- Joins a robot's wrist body to its bearing in the forearm's fork, and carries a drive shaft through its middle.
- Datum: the wrist's centre; distances run outward along the bend axis, in mm.
- Wrist body: 42 bore from 19 to 30, then a recess of 61 from 30 to 35.5, with four M4 threads on a 51 circle in its floor.
- Fork bearing: 25 bore, 7 wide, at 43 to 50.
- Fork: inner face at 38, with a 62 bore round the axis that is free out to 41.
- Shaft: 10 in diameter, on two 8 × 16 × 5 ball bearings at 23 to 28 and 45 to 50. The inner one locates it both ways, the outer one must float.
- Shaft seal: 10 × 14 × 3, at 29 to 32.
- A gear's 16 mm hub ends at 19, and its 10.4 mm nose runs on to the inner bearing at 23; a pulley starts at 53.
- Radial load at the fork bearing: 400 N, acceleration included.
- Grease must stay in the wrist, off the belt outside.
- 400 a year.

Everything here shares one axis, so one turned piece holds it all. It is 30 mm long, from 20 to 50 mm, and leaves 1 mm to the gear's hub.

A spigot centres it in the wrist body, with a 1.5 mm O-ring in a groove to hold the grease. A 60 mm flange, 5 mm thick, takes the four screws and stays 0.5 mm below the wrist's face. The screws' heads reach 39 mm, into the fork's bore, with 2 mm to spare. Beyond it a 28 mm neck steps down to 25.01 mm, a light press for the fork bearing.

Inside, the inner bearing sits between a shoulder and a snap-ring groove, which locates the shaft. The outer seat is 1 mm deeper than its bearing, so a wave washer can load it while it floats. The shaft seal is pressed in between. A square edge can shave it and let grease past, so its 14 mm seat begins at 28 mm with a lead-in 0.3 mm deep and 1 mm long; the bearing keeps a shoulder of 0.7 mm.

The 400 N bends the neck with only about 2 MPa, so the seats set the sizes. I choose C45 because it grows with the steel bearings. An aluminium seat would open by another 0.007 mm when 40 K warmer, on a clearance of 0.01 mm.

The model, in CadQuery:

```python
"""Cross sleeve."""

import cadquery as cq

SHAFT_FIT = 0.02
RING_FIT = 0.01
CLEAR = {3: 3.4, 4: 4.5, 5: 5.5, 6: 6.6, 8: 9, 10: 11, 12: 13.5, 16: 18}
GROOVES = {3: (4, 2.3), 1.5: (2, 1.15)}
THIN_RING = 1.5
PULLEY_Y = 50
MITRE_BACK = 23
SLEEVE_END, SNAP_RING, SNAP_GROOVE = 20, (13.1, 16.6, 1), 1.1  # from the wrist's centre; a snap ring for a 16 mm bore, and its groove's width
CROSS_SEAL = (10, 14, 3)
CROSS_SEAT = 42
CROSS_PCD = 51
CROSS_Y = 30

SMALL_SEAT = 16 + RING_FIT
EDGE = 0.4

WAVE_WASHER = 1
CROSS_SEAL_Y = MITRE_BACK + 6

seat_r = (CROSS_SEAT - SHAFT_FIT) / 2
pulley_r = (25 + RING_FIT) / 2
bore_r = SMALL_SEAT / 2
seal_r = CROSS_SEAL[1] / 2

outside = [
    (seat_r - EDGE, SLEEVE_END),
    (seat_r, SLEEVE_END + EDGE),
    (seat_r, CROSS_Y),
    (30 - EDGE, CROSS_Y),
    (30, CROSS_Y + EDGE),
    (30, CROSS_Y + 5 - EDGE),
    (30 - EDGE, CROSS_Y + 5),
    (14, CROSS_Y + 5),
    (14, PULLEY_Y - 7 - EDGE),
    (14 - EDGE, PULLEY_Y - 7),
    (pulley_r, PULLEY_Y - 7),
    (pulley_r, PULLEY_Y - EDGE),
    (pulley_r - EDGE, PULLEY_Y),
]
# The shaft seal's lead-in, from the bearing's shoulder to where the seal begins: a square edge would shave it
inside = [
    (bore_r + EDGE, SLEEVE_END),
    (bore_r, SLEEVE_END + EDGE),
    (bore_r, MITRE_BACK + 5),
    (seal_r + 0.3, MITRE_BACK + 5),
    (seal_r, CROSS_SEAL_Y),
    (seal_r, CROSS_SEAL_Y + CROSS_SEAL[2]),
    (6, CROSS_SEAL_Y + CROSS_SEAL[2]),
    (6, PULLEY_Y - 5 - WAVE_WASHER),
    (bore_r, PULLEY_Y - 5 - WAVE_WASHER),
    (bore_r, PULLEY_Y - EDGE),
    (bore_r + EDGE, PULLEY_Y),
]

groove_width, groove_depth = GROOVES[THIN_RING]
cross_groove = (
    cq.Workplane("XY", origin=(0, 0, SLEEVE_END + 4))
    .circle(CROSS_SEAT)
    .circle(CROSS_SEAT / 2 - groove_depth)
    .extrude(groove_width)
)
ring_groove = (
    cq.Workplane("XY", origin=(0, 0, MITRE_BACK - SNAP_GROOVE))
    .circle(SNAP_RING[1] / 2)
    .extrude(SNAP_GROOVE)
)

part = (
    cq.Workplane("XZ")
    .polyline(outside + inside[::-1])
    .close()
    .revolve(360, (0, 0), (0, 1))
    .cut(cross_groove)
    .cut(ring_groove)
)

# screw holes
result = (
    part.copyWorkplane(cq.Workplane("XY", origin=(0, 0, CROSS_Y + 5)))
    .polarArray(CROSS_PCD / 2, 45, 360, 4)
    .hole(CLEAR[4], 5 + 0.5)
)
```
